Job: close the battery opening in a drone's plastic side wall, and let the battery's heat out. The pack is strapped in, so it does not push on the door. People open it by hand several times a day, outdoors.

Measure from the opening's centre, x to the rear, in the plane of the wall. The opening is 88 long and 64 high. A bought hinge stands ahead of it: its pin is at x −53 in a 4 mm knuckle, and its moving leaf takes two M3 screws at x −39.5, 10 above and below centre. A bought quarter-turn latch snaps in at x 36; its body is 8 mm round with flats 7 mm apart, and it grips a 2 mm panel. The wall is flat around the opening. We need 100 a year.

The latch grips a 2 mm panel and the wall is flat, so the door is a flat 2 mm sheet. I rout it from black ABS sheet with a 2 mm cutter, which needs neither mould nor paint. A laser would melt the edges of the slots, and ABS gives off hydrogen cyanide when it burns.

At 100 x 70 mm it overlaps the opening by 6 mm at the ends and 3 mm above and below. Its front edge, at x −50, stays 1 mm clear of the hinge's knuckle. The corners are rounded to 4 mm.

The latch hole is 8.2 mm with flats 7.2 mm apart. A plain round hole would let the latch body turn with the wing.

Between hinge and latch there is room for seven upright slots, 30 x 3 mm, at 8 mm pitch. Together they open about 6 cm² for the battery's heat, and leave 5 mm bars between them. They also let some drizzle in, which I accept for the sake of cooling.

The model, in FreeCAD:

```python
"""Battery door."""

import FreeCAD as App
import Part
from FreeCAD import Vector

CLEAR = {2: 2.4, 2.5: 2.9, 3: 3.4, 4: 4.5, 6: 6.6}  # clearance holes
PLATE = 2
DOOR, DOOR_R, DOOR_VENTS = (100, 70), 4, (7, 8, 30, 3)  # vents: number, pitch, length, width
LATCH_X = 36
LATCH_HOLE = 8.2
LATCH_FLATS = 7.2
HINGE_SCREW_X = (-62, -39.5)
HINGE_SCREW_PITCH = 20
LEAF_POINTS = [(HINGE_SCREW_X[1], y) for y in (-HINGE_SCREW_PITCH / 2, HINGE_SCREW_PITCH / 2)]


def latch_hole(d, flats):
    barrel = Part.makeCylinder(d / 2, PLATE)
    return barrel.common(Part.makeBox(flats, d + 1, PLATE, Vector(-flats / 2, -(d + 1) / 2, 0)))


def vent(x, length, width):
    r = width / 2
    y = length / 2 - r
    outline = Part.Wire([
        Part.LineSegment(Vector(x + r, -y, 0), Vector(x + r, y, 0)).toShape(),
        Part.Arc(Vector(x + r, y, 0), Vector(x, y + r, 0), Vector(x - r, y, 0)).toShape(),
        Part.LineSegment(Vector(x - r, y, 0), Vector(x - r, -y, 0)).toShape(),
        Part.Arc(Vector(x - r, -y, 0), Vector(x, -y - r, 0), Vector(x + r, -y, 0)).toShape(),
    ])
    return Part.Face(outline).extrude(Vector(0, 0, PLATE))


count, pitch, length, width = DOOR_VENTS
door = Part.makeBox(DOOR[0], DOOR[1], PLATE, Vector(-DOOR[0] / 2, -DOOR[1] / 2, 0))
corners = [e for e in door.Edges if abs(e.CenterOfMass.z - PLATE / 2) < 1e-6]
door = door.makeFillet(DOOR_R, corners)

holes = [Part.makeCylinder(CLEAR[3] / 2, PLATE, Vector(x, y, 0)) for x, y in LEAF_POINTS]
holes.append(latch_hole(LATCH_HOLE, LATCH_FLATS).translated(Vector(LATCH_X, 0, 0)))
holes += [vent((i - (count - 1) / 2) * pitch, length, width) for i in range(count)]

result = door.cut(holes)
Part.show(result)
```
